This rail joins the front and rear wheel legs along one side of a field robot, steadies a battery shelf and carries a rubber skirt. Four a year.

Datum: middle of the rail's lower edge; x along the robot, y up.
- Legs: flat outer faces, M8 bolts at x = ±418 and ±462, y = 50. Each leg fills x = 386 to 494 on the inner side.
- Shelf feet: M6 at x = ±192, y = 72. With bumps, each pushes inward with 180 N.
- Skirt: M5 at x = ±110 and ±330, y = 10, clamped on the inner side.
- A 9 mm motor lead runs lengthwise along the top, with spare turns of two leads near x = ±300; all need support.

Trial staff will add M8-mounted gear at places not yet known. Expect wet soil and knocks.

The shelf feet decide the section. Each 180 N push acts 226 mm from the nearest leg bolt, giving 41 Nm. A flat 2 mm strip, slotted for add-on gear, would see about 1,000 MPa. Turning the top edge inward to a depth of 25 mm brings that down to roughly 115 MPa, and the lip gives the leads a ledge.

The lip is 760 mm long, so it ends 6 mm short of each leg. The flat web runs on to 960 mm to reach all the leg bolts.

I laser-cut the rail from galvanised sheet and make one fold; no tooling is needed for four pieces. Two rows of upright 18 × 9 mm slots at 32 mm pitch take M8 screws with some height adjustment. At the two shelf bolts, round 6.6 mm holes replace slots so the feet cannot slip.

CAD program (CadQuery, mm):

```python
"""Side rail."""

import math
import cadquery as cq

BOTH = (-1, 1)
CLEAR = {3: 3.4, 4: 4.5, 5: 5.5, 6: 6.6, 8: 9, 10: 11, 12: 13}  # clearance holes, ISO 273
WHEELBASE = 880
SIDE_RAIL_L, SIDE_RAIL_H, SIDE_RAIL_T, SIDE_RAIL_Z, SIDE_RAIL_LIP, BAY_L = 960, 100, 2, 262, 25, 760
SIDE_SLOT, SIDE_SLOT_PITCH, SIDE_SLOT_ROWS = (18, 9), 32, (34, 72)
SIDE_BOLT_X, SIDE_BOLT_Z = 22, 312
SHELF_BOLT_X = 192
SIDE_SKIRT_X = (-330, -110, 110, 330)
SIDE_STRIP_H = 20


def make_side_rail():
    """About the middle of its lower edge, y up and z outward."""
    t, high = SIDE_RAIL_T, SIDE_RAIL_H - 2 * SIDE_RAIL_T
    bolts = [(s * SHELF_BOLT_X, SIDE_SLOT_ROWS[1]) for s in BOTH]
    pattern = [(k * SIDE_SLOT_PITCH, y) for k in range(-11, 12) for y in SIDE_SLOT_ROWS]

    # lip along the upper edge, bent inward with inside radius t
    c = math.sqrt(0.5)
    lip = (
        cq.Workplane("YZ", origin=(-BAY_L / 2, 0, 0))
        .moveTo(high, 0)
        .threePointArc((high + 2 * t * c, -2 * t + 2 * t * c), (SIDE_RAIL_H, -2 * t))
        .lineTo(SIDE_RAIL_H, -SIDE_RAIL_LIP)
        .lineTo(SIDE_RAIL_H - t, -SIDE_RAIL_LIP)
        .lineTo(SIDE_RAIL_H - t, -2 * t)
        .threePointArc((high + t * c, -2 * t + t * c), (high, -t))
        .close()
        .extrude(BAY_L)
    )

    return (
        cq.Workplane("XY")
        .moveTo(0, high / 2)
        .rect(SIDE_RAIL_L, high)
        .extrude(-t)
        .edges("|Z")
        .fillet(5)
        .union(lip)
        .pushPoints([p for p in pattern if p not in bolts])
        .slot2D(*SIDE_SLOT, 90)
        .cutBlind(-t)
        .pushPoints(bolts)
        .circle(CLEAR[6] / 2)
        .cutBlind(-t)
        .pushPoints([(s * WHEELBASE / 2 + k * SIDE_BOLT_X, SIDE_BOLT_Z - SIDE_RAIL_Z) for s in BOTH for k in BOTH])
        .circle(CLEAR[8] / 2)
        .cutBlind(-t)
        .pushPoints([(x, SIDE_STRIP_H / 2) for x in SIDE_SKIRT_X])
        .circle(CLEAR[5] / 2)
        .cutBlind(-t)
    )


result = make_side_rail()
```
